This fixed block at the root of a robot's digit carries the first joint and guides the cord that curls it. Datum: the joint's 3 mm pin, on y; x points to the back of the hand, z to the wrist.

- First segment: tongue 9.6 mm wide, 5 mm radius round the pin. It curls 90° toward the palm; its shoulders at z = -5.2 must be stopped when straight.
- Return spring round the pin: 6.3 mm wide, with a 10 mm leg along z at x = 2.
- Bracket: flat at x = 7.5, with M2 screws at y = ±5, z = 10.
- Cord spool on the z axis: its 4.12 mm stub, from z = 13 to 16, needs a bearing. The spool's flange, 9 mm across, begins at z = 16.
- Cord roller: 4.6 mm across, 6.6 mm wide, on a 2 mm pin at x = -7.4, z = 16, centred on y = 2.6.
- Cord pull: 76 N at most, turned 90° by the roller.
- Next digit: at least 18 mm away, axis to axis.
- 100 a year.

Slots, a bearing and three kinds of hole in a piece this small call for milling. 6061-T6 cuts cleanly and is strong enough: at 76 N of pull the roller's pin sees 76 × √2 = 107 N.

The block is 16 mm wide. A 10 mm slot takes the tongue with 0.2 mm on each side and leaves two 3 mm cheeks, in which the pin is pressed. The cheeks end square at the back, 5.2 mm from the pin, and stop the straight finger there. Toward the palm they are round, so that it can curl.

A 6.8 mm groove from the palm side takes the spring, with its floor under the spring's leg. Above the groove the metal is whole again, and a 4.2 mm bore carries the spool's stub, which spares the motor's shaft. The body ends at z = 15.4, clear of the spool.

Only a horn on the palm side rises to 18.5 mm. It is slotted for the roller and holds its pin at both ends. The fillet at the horn's root is only 0.5 mm: one of 1.5 mm would touch the rim of the spool's flange, 4.5 mm from the axis at z = 16, and the spool would rub there. This one ends at z = 15.9, and the flange runs 0.3 mm clear of the horn.

The part in build123d (millimetres):

```python
"""Knuckle."""

from dataclasses import dataclass, replace
from functools import cache
from build123d import *

PIN_TIGHT = 0.02
SHEET = 2
THIN = 1.5
FINGER_WIDE = 16
FINGER_PIN = 3
TONGUE = 9.6
GROOVE = 6.8
HUB = 5
PALM_SIDE = 9.7
KNUCKLE_BACK = 7.5
GROOVE_FLOOR = 2.3
SPOOL_STUB = 4.2
ROLLER_PIN = 2
KNUCKLE_ROLLER = (-7.4, 2.6, 16)
MOTOR_WALL = 26
X, Y, Z = Vector(1, 0, 0), Vector(0, 1, 0), Vector(0, 0, 1)
FAR = 500


def facing(way, at=(0, 0, 0), x=None):
    """A place whose z points along way."""
    way = Vector(way).normalized()
    return Location(Plane(at, x or (Y if abs(way.X) > 0.9 else X - way * way.X), way))


def block(x0, x1, y0, y1, z0, z1, mode=Mode.ADD):
    add(Solid.make_box(abs(x1 - x0), abs(y1 - y0), abs(z1 - z0), Plane((min(x0, x1), min(y0, y1), min(z0, z1)))), mode=mode)


def rod(d, start, way, length, mode=Mode.ADD):
    add(Solid.make_cylinder(d / 2, length, Plane(start, z_dir=way)), mode=mode)


def outline(corners):
    """A face inside corners (u, v) or (u, v, radius)."""
    with BuildSketch() as face:
        Polygon(*[c[:2] for c in corners], align=None)
        for c in corners:
            if len(c) > 2 and c[2]:
                fillet(face.vertices().sort_by_distance((c[0], c[1], 0))[0], c[2])
    return upright(face.face())


def upright(face):
    return face if face.normal_at().Z > 0 else -face


ACROSS = {"x": Plane.YZ, "y": Plane.XZ, "z": Plane.XY}


def prism(face, axis, start, end, mode=Mode.ADD):
    """Extrudes a face along an axis; its u, v are (y, z), (x, z) or (x, y)."""
    way = {"x": X, "y": Y, "z": Z}[axis]
    extrude((ACROSS[axis] * face).moved(Pos(way * start)), amount=abs(end - start), dir=way if end > start else -way, mode=mode)


def turned(corners, mode=Mode.ADD):
    """Revolves corners (diameter, z) about z; a third number chamfers that corner."""
    points = []
    for before, c, after in zip(corners[-1:] + corners[:-1], corners, corners[1:] + corners[:1]):
        here = Vector(c[0] / 2, 0, c[1])
        points += [here + (Vector(n[0] / 2, 0, n[1]) - here).normalized() * c[2] for n in (before, after)] if len(c) > 2 else [here]
    revolve(Face(Wire.make_polygon(points)), Axis.Z, mode=mode)


def rounded(u0, u1, v0, v1, radius=0):
    return outline([(u0, v0, radius), (u1, v0, radius), (u1, v1, radius), (u0, v1, radius)])


CAP = "ISO4762"
TAPPING = "TAPPING"
PITCH = {1.6: 0.35, 2: 0.4, 2.5: 0.45, 3: 0.5, 4: 0.7, 5: 0.8, 6: 1, 8: 1.25}


@dataclass(frozen=True)
class Bolts:
    """Like screws that clamp the thickness grip. A seat lies under a head, with z pointing out of the work."""
    kind: str
    d: float
    length: float
    grip: float
    seats: tuple

    def at(self, place):
        return replace(self, seats=tuple(place * seat for seat in self.seats))

    def __add__(self, other):
        return replace(self, seats=self.seats + other.seats)


def bolts(kind, d, length, grip, way, points):
    return Bolts(kind, d, length, grip, tuple(facing(way, p) for p in points))


@cache
def cutter(*corners):
    with BuildPart() as tool:
        turned([(0, corners[0][1]), *corners] + ([(0, corners[-1][1])] if corners[-1][0] else []))
    return tool.solid()


def bore_at(screws, tool):
    add([tool.moved(seat) for seat in screws.seats], mode=Mode.SUBTRACT)


def tap(screws, through=0):
    """Tapped holes under the grip: right through that thickness, or blind with the tap drill's point."""
    d, top = screws.d, -screws.grip
    if screws.kind == TAPPING:
        bore_at(screws, cutter((0.8 * d, top), (0.8 * d, -screws.length - 0.5)))
    elif through:
        bore_at(screws, cutter((d, top), (d, top - through)))
    else:
        core, full, drilled = d - PITCH[d], -screws.length - 1.5 * PITCH[d], -screws.length - 3.2 * PITCH[d]
        bore_at(screws, cutter((d, top), (d, full), (core, full), (core, drilled), (0, drilled - 0.3 * core)))


STOP = HUB + 0.2  # from a pin to the shoulder that stops the joint when it is straight
HORN_BACK = -4.8
KNUCKLE_SCREWS = bolts(CAP, 2, 8, SHEET + THIN, X, [(KNUCKLE_BACK + THIN + SHEET, y, 10) for y in (-5, 5)])
SPOOL_TOP = MOTOR_WALL - 3.4
SPOOL_LONG = 6.6


def fork_end(z):
    """Square on the back, where it stops the next segment, and round toward the palm."""
    return [(HUB, z - STOP), (-HUB, z - STOP, HUB + 0.5), (-HUB, z + HUB + 0.6, 3.2), (-PALM_SIDE, z + PALM_SIDE + 0.6)]


def cut_fork(z):
    prism(outline([(y * (TONGUE / 2 + 0.2), z + v, r) for y, v, r in ((-1, -20, 0), (1, -20, 0), (1, STOP + 2, 2.6), (-1, STOP + 2, 2.6))]), "x", -FAR, FAR, Mode.SUBTRACT)
    rod(FINGER_PIN - PIN_TIGHT, (0, -FAR, z), Y, 2 * FAR, Mode.SUBTRACT)


def cut_groove(z0, z1):
    """The return spring lies in it, with its legs on the floor."""
    prism(rounded(-GROOVE / 2, GROOVE / 2, z0, z1, 1.8), "x", -FAR, GROOVE_FLOOR, Mode.SUBTRACT)


def cut_roller_pin(at):
    rod(ROLLER_PIN - PIN_TIGHT, (at[0], -FAR, at[2]), Y, 2 * FAR, Mode.SUBTRACT)


top, horn, lane = SPOOL_TOP - SPOOL_LONG - 0.6, KNUCKLE_ROLLER[2] + 2.5, KNUCKLE_ROLLER[1]
with BuildPart() as knuckle:
    prism(outline([*fork_end(0), (-PALM_SIDE, horn), (HORN_BACK, horn), (HORN_BACK, top, 0.5), (KNUCKLE_BACK, top), (KNUCKLE_BACK, 6), (HUB, 3, 3.2)]), "y", -FINGER_WIDE / 2, FINGER_WIDE / 2)  # the horn's fillet ends below the spool's flange
    cut_fork(0)
    cut_groove(0, 12)
    block(-FAR, HORN_BACK, lane - GROOVE / 2, lane + GROOVE / 2, 0, FAR, Mode.SUBTRACT)
    cut_roller_pin(KNUCKLE_ROLLER)
    rod(SPOOL_STUB, (0, 0, top), -Z, top - 9, Mode.SUBTRACT)
    tap(KNUCKLE_SCREWS)

result = knuckle.part
```
